In the foot of a small square's head, a bore holds a level vial. The open end of that bore needs a neat, permanent closure against dust.

- Bore: 9.0 mm, in the end of a round boss of 13 mm. The vial begins 4.5 mm inside the foot, and the closure must not press on it.
- Beside it, 10.0 mm from the bore's axis, is a scriber knob 6 mm across, which starts 1.5 mm outside the foot and has to be gripped by finger and thumb.
- The tool slides in and out of pockets, so no sharp edges.
- It is fixed with a little glue and carries no load.
- 100,000 a year.

With no load and a visible face, this is a small injection moulding in black ABS.

The stem is 8.8 mm across, which leaves 0.1 mm all round for glue in the 9.0 mm bore. It is 3.9 mm long and stops 0.6 mm short of the vial, so pushing the plug home can't disturb the level. A 0.4 mm chamfer starts it in the bore.

The flange is 12.2 mm across: it hides the bore's edge and stays within the boss. Seen end-on, it also leaves 10.0 − 6.1 − 3.0 = 0.9 mm to the knob. From a 1 mm rim it rises in a low dome to 2.4 mm, so cloth meets only a blunt edge.

A solid plug would be over 6 mm thick in the middle and would sink as it cooled. The stem is therefore hollow, with walls of about 1.5 mm and 1.5° of draft inside.

The model, in CadQuery:

```python
"""Vial plug."""

import cadquery as cq

HEAD_H = 76.0
VIAL_Z = -59.0
DRAFT = 1.5
VIAL_BORE = 9.0
PLAY = 0.2  # the stem's clearance in the bore, on the diameter
VIAL_L = 25.0
PLUG_D, PLUG_H, PLUG_RIM, PLUG_FLAT_D = 12.2, 2.4, 1.0, 4.0
PLUG_STEM_D, PLUG_WALL, PLUG_LEAD, PLUG_GAP = VIAL_BORE - PLAY, 1.5, 0.4, 0.6  # its stem stops short of the vial
PLUG_STEM_L = HEAD_H + VIAL_Z - VIAL_L / 2 - PLUG_GAP

stem = cq.Workplane("XY").circle(PLUG_STEM_D / 2).extrude(PLUG_STEM_L).faces(">Z").edges().chamfer(PLUG_LEAD)

plug = (
    cq.Workplane("XZ")
    .moveTo(0, -PLUG_H)
    .lineTo(PLUG_FLAT_D / 2, -PLUG_H)
    .tangentArcPoint((PLUG_D / 2, -PLUG_RIM), relative=False)
    .lineTo(PLUG_D / 2, 0)
    .lineTo(0, 0)
    .close()
    .revolve(360, (0, 0), (0, 1))
    .union(stem)
    .faces(">Z")
    .workplane(origin=(0, 0, PLUG_STEM_L))
    .circle(PLUG_STEM_D / 2 - PLUG_WALL)
    .cutBlind(-(PLUG_H - PLUG_WALL + PLUG_STEM_L), taper=DRAFT)
)

result = plug
```
